Behind the tower of a benchtop instrument this cover closes the mains and control electrics, and 500 are needed a year. Measured from the bench, the middle of the width and the tower's front face, it screws with M3 to flanges at y 184 (x ±184, z 80 and 300; x ±100, z 22), to flanges at y 109 (x ±184, z 360 and 530) and to a roof at z 559 (x 0 and ±150, y 90); the side walls, 390 wide over their outer faces, step forward at z 330. From z 480 to the top, two guard sides stand inside these walls and reach back to y 105; the cover's roof lies between their inner faces at x ±185.5. It carries a snap-in mains inlet for a panel of exactly 1 mm, cut-out 27.5 x 47.5 at x −130, z 90, an optical socket of 20 x 11 at x 20, z 90, and a 60 mm fan of 64 g at x 100, z 265, which blows out; it also needs an earth point.

The inlet's snaps settle the thickness: 1 mm. Powder coat, some 0.06 to 0.1 mm on each face, would make that 1.12 to 1.2 mm, so both faces are masked round the inlet's cut-out, over 33 x 53.5 mm: 1 mm past the inlet's flange of 31 x 51.5 mm on every side, or the flange's edge would stand on the coat. The bare rim is touched up with paint once the inlet is in. In DC01 steel the cover also serves as an earthed enclosure, and laser cutting makes all its openings in the flat.

Three bends follow the tower: forward over the electrics at z 331, up at y 110, and forward over the roof to y 50. These folds stiffen the thin sheet between its thirteen screws.

The grille is seven slots, 4 mm wide, cut to the fan's round duct, with about 1,360 mm² open. Air enters through 24 slots of 4 x 50 mm in two fields, about 4,700 mm², so the inlets throttle the fan less than its own grille does. The 4 mm width keeps fingers out.

An M4 hole at x −70, z 70 takes the earth screw, and the inner face round it is masked from the powder coat, 12 mm across: 2 mm past the earth lead's ring terminal of 8 mm on every side, or the terminal would lie on an insulating coat. Neither masked area has a shape, so the program gives both in comments.

The part in build123d (millimetres):

```python
"""Back cover."""

import math
from build123d import *

HALF = 195  # half the width
HEIGHT = 560
BACK = 185  # rear face of the electrics housing
FLOOR = 10  # underside of the base
PANEL = 1.5  # sheet of the tower's side walls; the cover's own is COVER_T
INSIDE = HALF - PANEL
CLEAR = {2.5: 2.9, 3: 3.4, 4: 4.5, 5: 5.5}
TOWER_BACK, HOUSING_TOP, COVER_T = 110, 330, 1
BACK_SCREWS_HIGH = [(x, z) for x in (-184, 184) for z in (360, 530)]
BACK_SCREWS_LOW = [(x, z) for x in (-184, 184) for z in (80, 300)] + [(-100, 22), (100, 22)]
COVER_EARTH_AT = (-70, 70)
LINER_TOP, ROOF_FRONT = HEIGHT - COVER_T, 50  # the cover's roof laps over the tower's, whose top is LINER_TOP
TOP_SCREWS = [(x, 90) for x in (-150, 0, 150)]
GUARD_LOW = 480
GUARD_T = 8
LINER_HALF = INSIDE - GUARD_T
GUARD_H = HEIGHT - GUARD_LOW
GUARD_Z = GUARD_LOW + GUARD_H / 2
FAN_AT, INLET_AT, INLET_CUT, LINK_AT, LINK_CUT = (100, 265), (-130, 90), (27.5, 47.5), (20, 90), (20, 11)
VENT, VENT_PITCH, VENT_COUNT, VENTS_AT = (4, 50), 10, 12, [(-90, 200), (110, 110)]
FAN_P = 50  # pitch of the four screw holes
FAN_BORE = 57  # air duct's inner diameter
CUT = Mode.SUBTRACT
WAY = {"x": Vector(1, 0, 0), "y": Vector(0, 1, 0), "z": Vector(0, 0, 1)}


def across(axis, at):
    return {"x": Plane.YZ.offset(at), "y": Plane.XZ.offset(-at), "z": Plane.XY.offset(at)}[axis]


def grid(centre, pitch):
    """Four spots on a rectangle."""
    return [(centre[0] + u * pitch[0] / 2, centre[1] + v * pitch[1] / 2) for u in (-1, 1) for v in (-1, 1)]


def outline(axis, at, corners):
    """A polygon; a corner with a third number is rounded to that radius."""
    with BuildSketch() as sketch:
        with BuildLine():
            Polyline(*[c[:2] for c in corners], close=True)
        make_face()
        for u, v, radius in (c for c in corners if len(c) > 2):
            fillet(sketch.vertices().sort_by_distance((u, v, 0))[0], radius)
    return across(axis, at) * sketch.face()


def prism(axis, corners, start, end, mode=Mode.ADD):
    extrude(outline(axis, start, corners), amount=abs(end - start), dir=WAY[axis] * math.copysign(1, end - start), mode=mode)


def rounds(axis, spots, d, start, end, mode=Mode.ADD):
    with BuildSketch(across(axis, start)) as sketch:
        with Locations(*spots):
            Circle(d / 2)
    extrude(sketch.sketch, amount=abs(end - start), dir=WAY[axis] * math.copysign(1, end - start), mode=mode)


def holes(axis, spots, d, start, end):
    rounds(axis, spots, d, start, end, CUT)


def windows(axis, spots, size, radius, start, end, mode=CUT):
    """Rectangles with round corners; a slot if the radius is half the width."""
    with BuildSketch(across(axis, start)) as sketch:
        with Locations(*spots):
            if 2 * radius >= min(size):
                SlotOverall(max(size), min(size), rotation=0 if size[0] > size[1] else 90)
            else:
                RectangleRounded(*size, radius)
    extrude(sketch.sketch, amount=abs(end - start), dir=WAY[axis] * math.copysign(1, end - start), mode=mode)


def bent(axis, line, t, start, end, radius=None):
    """Sheet of thickness t, lying to the left of a line of corners, with a bend at each."""
    radius, spots = radius or t, [Vector(*p) for p in line]
    ways = [(b - a).normalized() for a, b in zip(spots, spots[1:])]
    near, far = [], []
    for spot, before, after in zip(spots, [ways[0], *ways], [*ways, ways[-1]]):
        inner = spot + Vector(-before.Y - after.Y, before.X + after.X) * (t / (1 + before.dot(after)))
        turn = before.cross(after).Z
        radii = [(), ()] if abs(turn) < 1e-9 else [(radius + t,), (radius,)] if turn > 0 else [(radius,), (radius + t,)]
        near.append((spot.X, spot.Y, *radii[0]))
        far.append((inner.X, inner.Y, *radii[1]))
    prism(axis, near + far[::-1], start, end)


high, low = (TOWER_BACK - COVER_T, TOWER_BACK), (BACK - COVER_T, BACK)
with BuildPart() as cover:
    bent("x", [(BACK, FLOOR + 2), (BACK, HOUSING_TOP + COVER_T), (TOWER_BACK, HOUSING_TOP + COVER_T), (TOWER_BACK, HEIGHT - 3)], COVER_T, -HALF, HALF)
    bent("x", [(TOWER_BACK, GUARD_Z), (TOWER_BACK, HEIGHT), (ROOF_FRONT, HEIGHT)], COVER_T, 0.5 - LINER_HALF, LINER_HALF - 0.5)
    holes("z", TOP_SCREWS, CLEAR[3], LINER_TOP, HEIGHT)
    holes("y", BACK_SCREWS_HIGH, CLEAR[3], *high)
    holes("y", BACK_SCREWS_LOW, CLEAR[3], *low)
    windows("y", [(x + (k - (VENT_COUNT - 1) / 2) * VENT_PITCH, z) for x, z in VENTS_AT for k in range(VENT_COUNT)], VENT, 2, *low)
    for k in range(-3, 4):  # the fan's grille
        windows("y", [(FAN_AT[0] + 7 * k, FAN_AT[1])], (VENT[0], round(2 * math.sqrt((FAN_BORE / 2) ** 2 - (7 * k) ** 2))), 2, *low)
    holes("y", grid(FAN_AT, (FAN_P, FAN_P)) + [COVER_EARTH_AT], CLEAR[4], *low)  # mask the inner face round the earth screw from powder coat, 12 across
    windows("y", [INLET_AT], INLET_CUT, 0.5, *low)  # IEC 60320 C14 inlet with switch; mask both faces from powder coat over 33 x 53.5, so that its snaps find 1 mm
    windows("y", [LINK_AT], LINK_CUT, 0.5, *low)

result = cover.part
```
